This piece closes the top rear of a laboratory balance's glass shield. It lies on two hollow posts and is clamped there under two rails. Datum: centre plane (x), posts' front faces (y, rearward), posts' tops (z), in mm.

- Posts: x ±75.5 to ±90.5, y 0 to 73, hollow from ±77.5 to ±88.5 between y 28 and 50. Front lips reach in to x ±72. Locate the posts.
- Rails: undersides at z 2.5, inner faces at x ±75. A slot 4.4 wide and 2 deep runs along each underside at x ±82.5. Keep the rails parallel.
- M4 tie rods pass at x ±82.5, y 22 and 56.
- Rear pane: 150 wide, y 3.2 to 6.2, top edge at z -0.5. Hold it fore and aft.
- A glass door slides above, underside at z 11.7. Its back plate reaches down to z 9.2 and must stop at y 0.
- Wiped with 70% ethanol. 8,000 a year.

The rods' clamping force passes through this piece, so it gets flat flanges, 2.5 mm thick, between posts and rails. It also has to locate five neighbours, which a moulding does in one shot. I choose glass-filled PBT, which is stiff and stands ethanol.

Between the rails the middle rises to z 11. That leaves 0.7 mm under the sliding glass and gives the door's back plate 1.8 mm of front face to stop against. The middle is hollow from below, with a top 2.5 mm thick, so that it cools evenly.

Two cross ribs, 4 mm deep, leave a 3.5 mm slot for the 3 mm pane. They are 141 mm wide and pass between the posts' lips. Short ribs enter the posts' hollows by 2.5 mm. Keys 4.1 mm wide and 1.7 mm high stand in the rails' slots and keep the rails parallel. Most faces along the draw have draft, and the flanges' roots are rounded.

The model, in CadQuery:

```python
"""Roof. The brief's datum, the posts' front faces and tops, lies here at y = 172 (post_y) and z = 335 (post_top)."""

from math import radians, tan
import cadquery as cq

wall = 2.5
inside_r, root_r = 1.2, 0.6  # inside corners of the mouldings: between walls, and at ribs and bosses
deck_x = 90.5
glass = 3
play = 0.3
rail_z = 337.5
rail_in = 75
post_y, post_end, post_in, post_lip, post_wall = 172, 245, 75.5, 72, 2
post_top, roof_z = rail_z - wall, 346
rod_x = 82.5
rod_y = (194, 228)
neck_w = 4.4
back_y = post_y + 3.2


def oblong(x, y0, y1, z, high, r=0.5):
    """A drafted block with rounded corners on the plane z."""
    profile = cq.Sketch().rect(2 * x, y1 - y0).vertices().fillet(r)
    return cq.Workplane("XY", origin=(0, (y0 + y1) / 2, z)).placeSketch(profile).extrude(high, taper=1)


def pad(x0, x1, y0, y1, z, high, draft=1.0):
    """A drafted rib or block on the plane z, and its mirror image."""
    x = (x0 + x1) / 2
    return (
        cq.Workplane("XY", origin=(0, (y0 + y1) / 2, z))
        .pushPoints([(-x, 0), (x, 0)])
        .rect(x1 - x0, y1 - y0)
        .extrude(high, taper=draft)
    )


rods = [(s * rod_x, y) for s in (-1, 1) for y in rod_y]

roof = (
    cq.Workplane("XY", origin=(0, (post_y + post_end) / 2, post_top))
    .rect(2 * deck_x, post_end - post_y)
    .extrude(wall)
    .edges("|Z and <Y").fillet(1)
    .edges("|Z and >Y").fillet(2)
)
roof = roof.union(oblong(rail_in - 0.5, post_y, post_end, rail_z, roof_z - rail_z, 1))

half = [
    (rail_in + 0.5, post_top),
    (rail_in + 0.5, rail_z),
    (rail_in - 0.5, rail_z),
    (rail_in - 0.5 - tan(radians(1)), rail_z + 1),
]
cove = (
    cq.Workplane("XZ", origin=(0, post_end - 1, 0))
    .polyline(half + [(-x, z) for x, z in reversed(half)])
    .close()
    .extrude(post_end - post_y - 2)
    .edges("|Y")
    .edges(cq.selectors.BoxSelector((-rail_in, post_y, rail_z - 0.1), (rail_in, post_end, rail_z + 0.1)))
    .fillet(root_r)
)
roof = roof.union(cove)  # rounds the flanges' roots, clear of the rails' edges

for y0, y1, r in (
    (post_y + wall + 0.5, back_y + glass + play, root_r),
    (back_y + glass + 2.3, post_end - wall, inside_r),
):
    pocket = oblong(rail_in - 3, y0, y1, post_top, roof_z - wall - post_top, 1.6)
    roof = roof.cut(pocket.faces(">Z").edges().fillet(r))

for y0, y1 in (
    (post_y, post_y + wall + 0.5),
    (back_y + glass + play, back_y + glass + 2.3),
):  # the rear pane's top lies between
    roof = roof.union(oblong(post_lip - 1.5, y0, y1, post_top, -4))

# Ribs that enter the posts' hollows and locate them.
for x in (post_in + post_wall + 0.2, deck_x - post_wall - 1.6):
    roof = roof.union(pad(x, x + 1.4, rod_y[0] + 6, rod_y[1] - 6, post_top, -2.5, 3))

for y in (post_y + 3, post_end - 11):  # keys in the rails' slots keep them parallel
    roof = roof.union(
        pad(rod_x - neck_w / 2 + 0.15, rod_x + neck_w / 2 - 0.15, y, y + 8, rail_z, 1.7)
    )

rod_holes = (
    cq.Workplane("XY", origin=(0, 0, post_top))
    .pushPoints(rods)
    .circle(4.3 / 2 + wall * tan(radians(1)))
    .extrude(wall, taper=1)
)
result = roof.cut(rod_holes)
```
